A push-button box has to sit at any height on a 30 mm square steel post. This part is the half of its clamp that carries the box; a loose plate on the opposite face of the post is the other half. From the post's centreline, four M4 screws come through that plate at ±17.5 mm sideways and ±11 mm in height, and end 5 mm past the post's face. An upright arm, 5 mm thick, is welded to the outside of the part and covers −13 to 9 mm sideways. The operator presses the box with 50 N, 53 mm out from the post's face. Indoor use; 10 a year.

With threads in this half, the clamp tightens from one side, and no nuts are needed behind the arm.

The press makes 50 N x 53 mm = 2.7 N·m. Over screws 35 and 22 mm apart that adds less than 100 N to each, so strength doesn't set the thickness. Thread does: a plate of 8 mm holds the full 5 mm of M4 that reaches it, with room to spare, and stays flat when the arm is welded on.

The plate is 46 x 36 mm, which leaves 5.5 mm from the screw centres to the sides and 7 mm to the top and bottom. The grip of the screws keeps the clamp from turning on the post. They pass 0.5 mm clear of it, so if the clamp does slip, they stop it after 2.5°. I cut it by laser from S235, to weld to the arm, and tap it after welding, from the post's side, which stays open. Two of the holes lie only 2.5 mm from the arm's edge, so on that edge the weld runs only between them, clear of both. Corners have a 5 mm radius for the operator's hands.

CAD program (FreeCAD, mm):

```python
"""Box clamp, drawn lying flat: X is sideways from the post's centreline, Y is height from the clamp's middle, and the arm's face is at z = 0."""

import FreeCAD as App
import Part
from FreeCAD import Vector

THICK = 8
TOP_CLAMP = (46, 36)
TOP_CLAMP_BOLTS = (35, 22)


def grid(across, along):
    return [(i * across / 2, j * along / 2) for i in (-1, 1) for j in (-1, 1)]


def holes(d, spots, t):
    """Round holes through a plate of thickness t."""
    return [Part.makeCylinder(d / 2, t + 2, Vector(x, y, -1)) for x, y in spots]


def rounded_plate(w, h, r, t, d=None, spots=()):
    plate = Part.makeBox(w, h, t, Vector(-w / 2, -h / 2, 0))
    corners = [e for e in plate.Edges if abs(e.CenterOfMass.z - t / 2) < 1e-6]
    plate = plate.makeFillet(r, corners)
    if spots:
        plate = plate.cut(holes(d, spots, t))
    return plate


result = rounded_plate(*TOP_CLAMP, 5, THICK, 4, grid(*TOP_CLAMP_BOLTS))
Part.show(result)
```
